Design the weather cover for the flight electronics of a spraying drone. We need 20,000 a year. Take the centre of the frame's level plinth as datum, with y forward and z up.

- The plinth is 240 × 116 mm, with four 2.3 mm pilot holes at x ±84, y ±47 for 2.9 mm screws with 5.5 mm heads.
- A foam gasket, 238 × 114 mm outside and 4 mm wide, lies on it. It is 1.5 mm thick and seals at 1.0.
- Underneath are a 120 × 104 mm deck and two modules that reach z 27.
- Propeller tips pass at y 86.
- The tank's face is at y −65.
- From z 17 up, a catch at each side sweeps a 25 mm radius about x ±137, y −51.

The cover sees sun, pesticide and hose water, and carries no load but handling.

The cover must seal, stand sunlight and stay clear of the catches. ASA keeps its strength outdoors, and injection moulding suits a thin closed form at this volume.

The rim follows the gasket at 238 × 114 mm. The walls are 2.4 mm thick and lean inward to a 140 × 52 mm top, 50 mm up. That sheds water, releases the part from its mould and leaves at least 15 mm above the modules. Corner radii of 24 to 28 mm on the lower walls keep the rear corners outside the catches' sweep.

Each screw sits in a recess that opens upward and outward, so the mould needs no slide for it. Under each screw a 6 mm boss stands 1 mm below the rim. The bosses land on the plinth and set the gasket at 1.0 mm, however hard the screws are driven.

The screws stand 6 mm inside the gasket's inner edge, and under plain heads hose water would creep through the 3.3 mm holes to the electronics. Each head therefore presses on a stainless sealing washer, 3 mm in the bore, 7 mm outside and 1 mm thick, with its EPDM face down. The 8 mm recess leaves it 0.5 mm all round. Boss, floor and washer hold the head 1 + 2.4 + 1 = 4.4 mm above the plinth. A 9.5 mm screw would enter the plinth by only 5.1 mm, point included, so the screws are 13 mm long and reach 8.6 mm into the pilot holes, which are 10 mm deep.

The model, in build123d:

```python
"""Nose shell. Its rim is z = 0, which lies 1 mm above the plinth."""

from math import radians, tan
from build123d import *

SEAL_GAP = 1
NOSE = [(0, 238, 114, 24, 0), (16, 232, 110, 26, -1), (32, 216, 99, 28, -4), (44, 186, 80, 26, -9), (50, 140, 52, 20, -13)]  # z, width, length, radius, y
NOSE_SCREWS = [(x, y) for x in (84, -84) for y in (47, -47)]
COVER_WALL = 2.4
CUT = Mode.SUBTRACT


def slope(angle):
    return tan(radians(angle))


def rod(a, b, d):
    a, b = Vector(a), Vector(b)
    return Solid.make_cylinder(d / 2, (b - a).length, Plane(a, z_dir=b - a))


def post(d, z0, z1, draft=0):
    """A round boss or hole, d across at z0, that narrows toward z1 by its draft."""
    if not draft:
        return rod((0, 0, z0), (0, 0, z1), d)
    return Solid.make_cone(d / 2, d / 2 - abs(z1 - z0) * slope(draft), abs(z1 - z0), Plane((0, 0, z0), x_dir=(3, 4, 0), z_dir=(0, 0, z1 - z0)))


def outline(corners, r=0):
    face = Face(Wire.make_polygon(corners))
    return (face.fillet_2d(r, face.vertices()) if r else face).outer_wire()


def oblong(w, l, r, z, y=0):
    return outline([(a * w / 2, y + b * l / 2, z) for a, b in ((1, 1), (-1, 1), (-1, -1), (1, -1))], r)


def slab(w, l, r, z0, z1, draft=0):
    """A block with round corners, w x l at z0, that narrows toward z1 by its draft."""
    if not draft:
        return Solid.extrude(Face(oblong(w, l, r, z0)), (0, 0, z1 - z0))
    less = abs(z1 - z0) * slope(draft)
    return Solid.make_loft([oblong(w, l, r, z0), oblong(w - 2 * less, l - 2 * less, r and r - less, z1)], ruled=True)


def scallop(d, floor, mouth, inset=0):
    """The recess for a screw's head, open toward +x and toward its mouth."""
    w, floor = d + 2 * inset, floor + (inset if mouth < floor else -inset)
    return slab(40 + w, w, w / 2 - 0.6, floor, mouth, -1.5).moved(Pos(20, 0))


def nose_body(inset):
    rows = [(z - inset * share, w - 2 * inset * (1.1 - share / 3), l - 2 * inset * (1.05 - share / 3), r - inset, y)
            for (z, w, l, r, y), share in zip(NOSE, (0.2, 0.2, 0.45, 0.8, 1))]
    with BuildPart() as body:
        add(Solid.make_loft([oblong(w, l, r, z, y) for z, w, l, r, y in rows]))
        with Locations([Pos(x, y) * Rot(0, 0, 90 if y > 0 else -90) for x, y in NOSE_SCREWS]):
            add(scallop(8, COVER_WALL, 60, inset), mode=CUT)
    return body.part


with BuildPart() as shell:
    add(nose_body(0))
    add(nose_body(COVER_WALL), mode=CUT)
    with Locations(NOSE_SCREWS):
        add(post(6, 0, -SEAL_GAP, 3))  # the screws seat on these, and squeeze the gasket no further
        add(post(3.3, -SEAL_GAP, COVER_WALL), mode=CUT)  # closed by a sealing washer under the screw's head

result = shell.part
```
